- **Purpose:** keep the beaded end of a lifting strap in its groove on a prosthetic elbow, and let a fitter change the strap from outside.
- **Datum:** the axis of one M3 threaded hole, 6 mm deep, in a flat metal face.
- **Groove:** runs across the face from 3 to 7 mm below the axis. The bead in it is 3.7 mm thick and 12 mm long.
- **Strap:** 12 x 0.6 mm, leaves downward just behind the plane of the face. It pulls 690 N, which the groove's lower flank takes.
- **Room:** a slot in the surrounding cover, 12.6 mm wide, from 10 mm below the axis to 8.7 above. At most 4 mm off the face, with nothing that catches a sleeve. Beside the slot the cover's outside is about 0.8 mm off the face at the groove, and 1.4 mm at the screw.
- **Seen and touched:** skin-coloured surroundings, sweat.
- 300 pieces a year.

Since the groove's flank takes the strap's pull, this piece only has to stop the bead from rolling out. A flat plate with one screw does that.

It is laser-cut from 3 mm 7075-T6, 12.2 x 15 mm with 2.5 mm corners, milled along its edges, and painted skin colour. The width leaves 0.2 mm a side in the slot, whose walls keep the plate from turning on its single screw.

The lower edge lies 6.5 mm below the screw and covers all but 0.5 mm of the groove. At the bead's ends, where the plate's corners are rounded, the gap grows to 2.3 mm. A 3.7 mm bead can't pass that gap, and the strap leaves freely behind the plate.

The hole is countersunk to 6.7 mm. The sink is (6.7 - 3.4)/2 = 1.65 mm deep, so the head is flush and 1.35 mm of full hole remains under it.

Square outer edges would catch a sleeve: they would stand 1.6 to 2.2 mm above the cover beside them. So they have a 2 mm chamfer all round, and the corners are 2.5 mm so that it runs round them. That leaves an edge 1 mm thick, at most 0.2 mm above the cover, and 0.75 mm of flat beside the countersink.

The loaded strap lies against the back's lower edge. This has a 0.3 mm round, so that no burr cuts the strap. The round runs all the way round the back, because the edge is straight for only 7.2 mm and the 12 mm strap also crosses the corners.

The model, in build123d:

```python
"""Strap clamp. Shuts the strap's bead into its groove; the groove's flank takes the pull.

y points up, and the screw's axis is at x = 0, y = 10. The back, which lies on the metal face, is z = 0."""

from collections import namedtuple
from build123d import *

Bore = namedtuple("Bore", "at along d depth kind sink blind", defaults=("drill", 0, False))
PITCH = {2: 0.4, 2.5: 0.45, 3: 0.5, 4: 0.7}
CLEAR = {2: 2.4, 2.5: 2.9, 3: 3.4, 4: 4.5}
SINK = {2: 4.5, 2.5: 5.6, 3: 6.7, 4: 9}
DOWN = (0, 0, -1)
TRACK_R = 31.4
STRAP_W, STRAP_T, STRAP_SCREW_Y, CLAMP_FACE, CLAMP_Y = 12, 0.6, 10, 35, (3.5, 18.5)


def drilled(holes):
    """Cuts the holes. A thread stands at its major diameter; under a blind one the tap drill goes three pitches further."""
    tools = []
    for h in holes:
        r, pitch = h.d / 2, PITCH[h.d] if h.kind == "tap" else 0
        line = [(0, 0), *([(h.sink / 2, 0), (r, h.sink / 2 - r)] if h.sink else [(r, 0)]), (r, h.depth)]
        if h.blind and pitch:
            line += [(r - pitch / 2, h.depth), (r - pitch / 2, h.depth + 3 * pitch)]
        line.append((0, line[-1][1] + 0.6 * line[-1][0] * h.blind))
        tools.append(Plane(h.at, z_dir=h.along) * Solid.revolve(Face(Wire.make_polygon([(x, 0, z) for x, z in line])), 360, Axis.Z))
    add(tools, mode=Mode.SUBTRACT)


CLAMP_SEAT = TRACK_R + STRAP_T
CLAMP_T_STRAP = CLAMP_FACE - CLAMP_SEAT
STRAP_CLAMP_HOLES = [Bore((0, STRAP_SCREW_Y, CLAMP_T_STRAP), DOWN, CLEAR[3], CLAMP_T_STRAP, sink=SINK[3])]

with BuildPart() as p:
    with BuildSketch():
        with Locations((0, sum(CLAMP_Y) / 2)):
            RectangleRounded(STRAP_W + 0.2, CLAMP_Y[1] - CLAMP_Y[0], 2.5)
    extrude(amount=CLAMP_T_STRAP)
    chamfer(p.faces().sort_by(Axis.Z)[-1].edges(), 2)      # so that no sleeve catches
    fillet(p.faces().sort_by(Axis.Z)[0].edges(), 0.3)      # the loaded strap lies against this edge
    drilled(STRAP_CLAMP_HOLES)

result = p.part
```
